A drone's outer wing slides on with a tube that enters a larger tube in the centre wing. One screw from above locks it. The inner tube's wall is too thin to hold a thread, so this part has to provide it.

- Inner tube: bore 21 mm, outside 24.9 mm, with a 4.2 mm hole in its top wall, 158 mm from its near end.
- Lock screw: M4 x 20, radial. Its head seats 14 mm from the tube's axis.
- Pull along the tube: 30 N, the 1 kg panel hanging by its end at 3 g. Bending passes through the tubes, not the screw.
- The screw is undone at each transport.
- The part stays in the tube for good.
- 300 a year.

A thread that is used at every transport wants metal and depth. I turn a solid plug from 6061-T6 bar and tap it M4 straight across its middle. The screw's tip reaches 6 mm past the axis, so about 16 mm of thread is engaged, four times the diameter.

The diameter is 20.9 mm, which leaves 0.05 mm all round for glue in the 21 mm bore. At 16 mm long, the plug has nearly 1,000 mm² of bonded surface, and 30 N is only 0.03 MPa on it. The length also leaves 6 mm of metal between the thread and either end.

Both ends have a 0.5 mm chamfer, so the plug enters the tube without scraping off the glue. It has to slide 158 mm to its place and then turn until the thread meets the hole. Plain ends would give a tool nothing to turn it by, so its near end has a slot 1.5 mm wide and 2 mm deep right across, in line with the thread: a long screwdriver turns the plug, the slot shows how the thread lies, and 4 mm of metal is left between the two. The lock screw itself holds it in line while the glue sets. Wax the screw first, or glue in the thread will bond it in, and it could not be undone for transport.

CAD program (CadQuery, mm):

```python
"""Joiner plug. Bonded in the inner tube, it gives the lock screw its thread; that screw holds it in line while the glue sets.

z runs along the tube from the plug's far end to its near end, which has the slot; the thread runs along x, which points up in the wing.
"""

import cadquery as cq

JOINER_BORE = 21

JOINER_PLUG_D, JOINER_PLUG_L = JOINER_BORE - 0.1, 16
SLOT_W, SLOT_DEPTH = 1.5, 2  # a long screwdriver turns the plug by it

thread = (
    cq.Workplane("YZ", origin=(0, 0, JOINER_PLUG_L / 2))
    .circle(2)
    .extrude(JOINER_BORE, both=True)
)

plug = (
    cq.Workplane("XY")
    .circle(JOINER_PLUG_D / 2)
    .extrude(JOINER_PLUG_L)
    .edges("%CIRCLE")
    .chamfer(0.5)
    .cut(thread)
)

slot = (
    cq.Workplane("XY")
    .box(JOINER_BORE, SLOT_W, 2 * SLOT_DEPTH)
    .translate((0, 0, JOINER_PLUG_L))
)  # in line with the thread

result = plug.cut(slot)
```
